- Closes the top of an alternator's terminal box, with 400 V inside. It is removed only to work on the connections.
- Datum: middle of the box's top rim. x runs along the 260 side, y along the 300 side.
- The walls at x ±130 end in plain edges. The walls at y ±150 carry flat lips that turn outward to y ±172, level with the rim.
- M5 threads in the lips: x ±100, y ±161.
- A cable gland sticks out of one wall at x 130. Its top is 18 below the rim.
- Drips and spray up to 60 degrees from upright must stay out (IP23). The box shakes with the engine.
- Yearly need: 400.

Water could run in over the two plain edges, so the lid hangs down past them. Its rims are 16 deep over all and reach 14 below the box's edge. That is still 4 above the gland.

At the other two ends the lid lies flat on the box's lips, out to y ±172. It has no rim there, so the part needs just two bends; spray is still to be tested. I laser-cut it from 1.9 DC01, fold it and powder coat it.

Outside it is 268.8 wide and 344 long. The flat inside the bends is 261 wide, so the box's 260 lands on flat sheet with 0.5 to spare on each side. A lid 4 narrower would ride up on its bend radii.

Four 6.6 holes give the M5 screws 0.8 of play all round, enough for the errors of two folded parts.

The model, in OpenSCAD:

```openscad
// Terminal box lid, built upside down: its outer face lies on z = 0 and its rims
// stand up. On the box that face is 1.9 above the rim.

$fn = 96;

SKIN = 1.9;
SKIN_R = 2;
BEND = SKIN + SKIN_R;
CLEAR = 6.6;  // for M5 screws, with 0.8 of play all round
BOX = [260, 300, 130];
LID_SCREWS = [200, BOX[1] + 22];
LID = [BOX[0] + 2 * BEND + 1, BOX[1] + 44, 16];
eps = 0.1;

function corners(width, height) =
    [for (i = [-1, 1], k = [-1, 1]) [i * width / 2, k * height / 2]];

module holes(points, d, span) {
    for (p = points)
        translate([p[0], p[1], span[0]])
            cylinder(d = d, h = span[1] - span[0]);
}

// Filled trough section, standing on y = 0, with its bottom corners rounded.
module trough(width, depth, r) {
    hull() {
        for (i = [-1, 1])
            translate([i * (width / 2 - r), r])
                circle(r);
        translate([-width / 2, r])
            square([width, depth - r]);
    }
}

// Bent sheet, running along y; r is the inside radius.
module fold(width, depth, t, r, length) {
    rotate([90, 0, 0])
        linear_extrude(height = length, center = true)
            difference() {
                trough(width, depth, r + t);
                translate([0, t])
                    trough(width - 2 * t, depth, r);
            }
}

difference() {
    fold(LID[0], LID[2], SKIN, SKIN_R, LID[1]);
    holes(corners(LID_SCREWS[0], LID_SCREWS[1]), CLEAR, [-eps, SKIN + eps]);
}
```
